This part ties a tool post down to a lathe. Take heights from the underside of the T-nut in the slide's slot. The T-nut is 12 mm thick and tapped M14 x 1.5 right through, with a 0.5 mm countersink at each end. The part must jam in it, so that it stays put when the top nut is undone, and must not stand out below.

Above the T-nut it runs up through a tube of 14.5 mm bore. The top nut, M14 x 1.5 and 17.5 mm high, seats at 88.5 mm in the shallowest slots and up to 10 mm higher in deep ones. It is tightened to 80 N m, which pulls up to 36 kN. Coolant gets in. 3,000 a year.

The highest nut ends at 88.5 + 10 + 17.5 = 116 mm, so I make the stud 120.5 long. The top thread is 36 mm long and begins at 84.5, which is 4 mm below the lowest seat.

I start from 9/16 inch bright bar, 14.29 mm, and turn and thread only the ends. The bar passes the 14.5 bore as it is, with 0.1 mm a side. Being thicker than the thread, it also gives the stop I need: the foot's thread runs out 11.5 mm up and jams at the T-nut's upper countersink, with the stud's end flush below.

The thread is the weakest section: 36,000 / 125 = 290 N/mm2. 42CrMo4, hardened and tempered to 32 HRC, carries that with a wide margin and resists wear from the nut. It is blackened. Both ends have 1.2 mm chamfers to start the threads, and the top has a centre hole to support it in the lathe.

The part in build123d (millimetres):

```python
"""Stud."""

from math import radians, tan
from build123d import *

stud_thread = 14
stud_len = 120.5
shank_d, top_thread_len = 9 / 16 * IN, 36               # bright bar
foot_len = 11.5           # the thread's run-out jams in the T-nut, whose underside is then flush
stud_chamfer, centre_d, pilot_d, pilot_depth = 1.2, 4, 2, 4
neck_r = 0.8


def turned(*points, necks=()):
    """The section of a turned piece, from (radius, z); necks: the corners that have a radius."""
    with BuildSketch(Plane.XZ) as section:
        Polygon(*points, align=None)
        for neck in necks:
            fillet(section.vertices().sort_by_distance(neck)[0], neck_r)
    return section.sketch


def drilled(d, depth):
    """(radius, z) of a blind hole from z = 0 down, with the drill's point."""
    return [(0, 0), (d / 2, 0), (d / 2, -depth), (0, -depth - d / 2 / tan(radians(59)))]


centre = turned(*drilled(pilot_d, pilot_depth))
r, shank, top = stud_thread / 2, shank_d / 2, stud_len - top_thread_len
section = turned((0, 0), (r, 0), (r, foot_len), (shank, foot_len + shank - r), (shank, top), (r, top), (r, stud_len), (0, stud_len))
with BuildPart() as stud:
    revolve(section, Axis.Z)
    ends = stud.edges().filter_by(GeomType.CIRCLE).group_by(Axis.Z)
    chamfer(ends[0] + ends[-1], stud_chamfer)
    with Locations((0, 0, stud_len)):                               # centre hole
        CounterSinkHole(pilot_d / 2, centre_d / 2, pilot_depth, 60)
    revolve(centre.moved(Pos(Z=stud_len)), Axis.Z, mode=Mode.SUBTRACT)

result = stud.part
```
